Behind a powered chair, two small wheels on a cross tube stop it from tipping over backwards. Each end of that tube must be bolted to a vertical steel plate on the chair's frame.

The cross tube is 32 mm in diameter with a 1.5 mm wall; its axis is the datum. The frame's plate is 6 mm thick and has two 9 mm holes for M8 bolts, 32 mm from the datum on opposite sides, on a line that rises forward at 30 degrees. Between the tube's end and the plate there are 4 mm.

Each small wheel may be pressed up with 500 N, 407 mm behind the datum, and the joint must take the twist. The tube is welded and powder-coated, so air must be able to leave it. Make 20 a year.

The twist decides here: 500 N × 407 mm = 204 N m at each end. The two bolts are 64 mm apart, so the twist alone puts about 3,200 N of shear on each. On a 4 mm plate that is 100 MPa of bearing pressure, which S355 takes easily.

The part is laser-cut flat and needs no other shaping. Its middle is a 42 mm disc, which leaves 5 mm round the tube for a fillet weld all the way. From there it tapers to an 11 mm radius round each 9 mm hole. The plate is 86 mm long in all.

A 22 mm hole in the middle vents the tube for welding and coating. It is smaller than the tube's 29 mm bore, so the tube's whole end still stands on the plate.

The model, in CadQuery:

```python
"""Anti-tip flange."""

import math
import cadquery as cq

CLEAR = {3: 3.4, 4: 4.5, 5: 5.5, 6: 6.6, 8: 9}


def sin(degrees):
    return math.sin(math.radians(degrees))


def cos(degrees):
    return math.cos(math.radians(degrees))


def ring_of(radius, count, first=0):
    return [(radius * cos(first + 360 * k / count), radius * sin(first + 360 * k / count)) for k in range(count)]


def on_circle(center, radius, angle):
    return (center[0] + radius * cos(angle), center[1] + radius * sin(angle))


PLATE_T = 4
TIP_BAR_D = 32
TIP_BOLT_R = 32
TIP_BOLT_ANGLE = 30
TIP_BOLTS = ring_of(TIP_BOLT_R, 2, TIP_BOLT_ANGLE)
HUB_R = TIP_BAR_D / 2 + 5
EAR_R = 11


def outline():
    """The hub and its two ears, joined by their tangents."""
    hub = (0, 0)
    lean = math.degrees(math.acos((HUB_R - EAR_R) / TIP_BOLT_R))
    wire = cq.Workplane("XY", origin=(0, 0, -PLATE_T / 2)).moveTo(*on_circle(hub, HUB_R, TIP_BOLT_ANGLE - lean))
    for k, bolt in enumerate(TIP_BOLTS):
        line = TIP_BOLT_ANGLE + 180 * k
        wire = (
            wire.lineTo(*on_circle(bolt, EAR_R, line - lean))
            .threePointArc(on_circle(bolt, EAR_R, line), on_circle(bolt, EAR_R, line + lean))
            .lineTo(*on_circle(hub, HUB_R, line + lean))
            .threePointArc(on_circle(hub, HUB_R, line + 90), on_circle(hub, HUB_R, line + 180 - lean))
        )
    return wire.close()


flange = (
    outline()
    .pushPoints(TIP_BOLTS)
    .circle(CLEAR[8] / 2)
    .pushPoints([(0, 0)])
    .circle((TIP_BAR_D - 10) / 2)  # vents the tube
    .extrude(PLATE_T)
)

result = flange
```
